Both ends of our guided vehicle have a wide slot through which sensors watch the way ahead. This part forms the recess behind it and keeps dust out of the body. x runs back from the crown of the bowed end, y from the centreline, z from the floor.

The end walls are 2 mm steel, bowed to a 700 mm outside radius. The upper one ends at z 140, the lower one at z 62. The side walls close the slot at about y ±288.

Inside go:
- an obstacle sensor, 54 deep × 70 wide × 42 mm high, with M4 threads in its base on 30 × 50 mm; its lead leaves the back at z 85 through a grommet for a 16 mm hole
- two M12 sensors facing ahead at y ±268, z 115

Behind hangs a junction box with M4 threads at y ±80, z 120. The recess may reach back to x 79. 400 a year.

One folded channel gives floor, back and roof, so only its rims need sealing. It is 2 mm DC01 like the walls, laser cut with all its holes, folded with 2 mm inner radii and welded in along the rims. These follow the bow and meet the walls' inner faces. The channel also ties the upper and lower walls together across the slot.

The back stands at x 70. The obstacle sensor's holes put its front 6 mm behind the crown, where the bow shields it, and leave 10 mm behind it for the lead to reach its grommet. Floor and roof are 78 mm apart, flush with the slot's edges, so neither blocks the 42 mm sensor's view.

The bends end at y ±286, and the flat back runs on to ±288.5 to meet the side walls.

The M12 sensors have 12.2 mm holes. The obstacle sensor is screwed from below through 4.5 mm holes, and the junction box through 5 mm holes.

CAD program (build123d, mm):

```python
"""Slot liner. Here x counts from the vehicle's middle, so the crown lies at x -454; y and z are the brief's."""

import math
from build123d import *

SKIN = 2  # sheet of the shell
SKIN_BEND = 2  # inner bend radius
HALF_WIDTH = 298
NOSE_X = 454  # crown of the bowed end
NOSE_R = 700
CORNER_R = 40
DECK_Z = 348
NOSE_CX = NOSE_R - NOSE_X
NOSE_ANGLE = math.degrees(math.asin((HALF_WIDTH - CORNER_R) / (NOSE_R - CORNER_R)))  # here nose and corner are butt welded and ground flush
CORNER_X = NOSE_CX - (NOSE_R - CORNER_R) * math.cos(math.radians(NOSE_ANGLE))
CORNER_Y = HALF_WIDTH - CORNER_R
SLOT_Z = (62, 140)  # floor and roof of the sensor slot
SLOT_BACK_X = 384
LINER_HALF, LINER_EDGE = 288.5, 286  # half width of the slot's back wall, and of its floor and roof
OBSTACLE_X = 421
OBSTACLE_HOLES = (30, 50)
OBSTACLE_LEAD_Z, LEAD_HOLE = 85, 16
CORNER_SENSOR_Y, CORNER_SENSOR_Z = 268, 115
JUNCTION_Z = 120
JUNCTION_HOLES = 160
CLEARANCE = {3: 3.4, 4: 4.5, 5: 5.5, 6: 6.6, 8: 9, 10: 11}
WIDE_M4 = 5
LOW = (Align.CENTER, Align.CENTER, Align.MIN)
CUT = Mode.SUBTRACT
UP = (0, 0, 1)


def polar(r, angle, centre=(0, 0)):
    return centre[0] + r * math.cos(math.radians(angle)), centre[1] + r * math.sin(math.radians(angle))


def corners(a, b, centre=(0, 0)):
    return [(centre[0] + i * a / 2, centre[1] + j * b / 2) for i in (-1, 1) for j in (-1, 1)]


def pair_y(span, centre=(0, 0)):
    return [(centre[0], centre[1] + s * span / 2) for s in (-1, 1)]


def spot(x, y, z, way=UP):
    """A place whose z points along way."""
    return Location(Plane((x, y, z), x_dir=(0, 1, 0) if way[0] else (1, 0, 0), z_dir=way))


def spots(points, z, way=UP):
    return [spot(x, y, z, way) for x, y in points]


def end_plan(inset=0):
    """The front half of the body from above, inset from its outer face."""
    with BuildSketch() as plan:
        with BuildLine():
            Polyline(*[(x, s * (HALF_WIDTH - inset)) for x, s in ((CORNER_X, -1), (0, -1), (0, 1), (CORNER_X, 1))])
            for s in (-1, 1):
                ThreePointArc(*[polar(CORNER_R - inset, 180 - s * a, (CORNER_X, s * CORNER_Y)) for a in (90, 60, NOSE_ANGLE)])
            ThreePointArc(*[polar(NOSE_R - inset, 180 + a, (NOSE_CX, 0)) for a in (-NOSE_ANGLE, 0, NOSE_ANGLE)])
        make_face()
    return plan.sketch


def rounded_outline(points):
    """A polygon of (x, y, corner radius)."""
    with BuildSketch() as outline:
        Polygon(*[p[:2] for p in points], align=None)
        for x, y, r in points:
            if r:
                fillet(outline.vertices().sort_by_distance((x, y, 0))[0], r)
    return outline.sketch


def folded(points, t, r, plane):
    """The section of a folded sheet: points follow one face, the metal lies to their left."""
    ways = [(Vector(b) - Vector(a)).normalized() for a, b in zip(points, points[1:])]
    lefts = [Vector(-w.Y, w.X) * t for w in ways]
    turns = [0, *(a.cross(b).Z for a, b in zip(ways, ways[1:])), 0]
    shifts = [lefts[0], *((a + b) / (1 + a.dot(b) / t**2) for a, b in zip(lefts, lefts[1:])), lefts[-1]]
    face = [(*p, (r + t if turn > 0 else r) if turn else 0) for p, turn in zip(points, turns)]
    back = [(p[0] + s.X, p[1] + s.Y, (r if turn > 0 else r + t) if turn else 0) for p, s, turn in zip(points, shifts, turns)]
    return plane * rounded_outline(face + back[::-1])


back, (floor, roof) = -SLOT_BACK_X, SLOT_Z
with BuildPart() as liner:
    extrude(folded([(-NOSE_X, roof), (back, roof), (back, floor), (-NOSE_X, floor)], SKIN, SKIN_BEND, Plane.XZ), amount=HALF_WIDTH, both=True)
    extrude(end_plan(SKIN), amount=DECK_Z, dir=UP, mode=Mode.INTERSECT)
    with Locations(*[(back, s * (LINER_EDGE + 10), 0) for s in (-1, 1)]):  # the bends end square
        Box(CORNER_R, 20, DECK_Z, align=LOW, mode=CUT)
    with Locations((back + SKIN / 2, 0, (floor + roof) / 2)):
        Box(SKIN, 2 * LINER_HALF, roof - floor - 2 * SKIN_BEND)
    with Locations(*[spot(back, y, CORNER_SENSOR_Z, (1, 0, 0)) for y in (-CORNER_SENSOR_Y, CORNER_SENSOR_Y)]):
        Hole(12.2 / 2, 2 * SKIN)
    with Locations(spot(back, 0, OBSTACLE_LEAD_Z, (1, 0, 0))):
        Hole(LEAD_HOLE / 2, 2 * SKIN)
    with Locations(*[spot(back, y, JUNCTION_Z, (1, 0, 0)) for _, y in pair_y(JUNCTION_HOLES)]):
        Hole(WIDE_M4 / 2, 2 * SKIN)
    with Locations(*spots(corners(*OBSTACLE_HOLES, (-OBSTACLE_X, 0)), floor)):
        Hole(CLEARANCE[4] / 2, 2 * SKIN)

result = liner.part
```
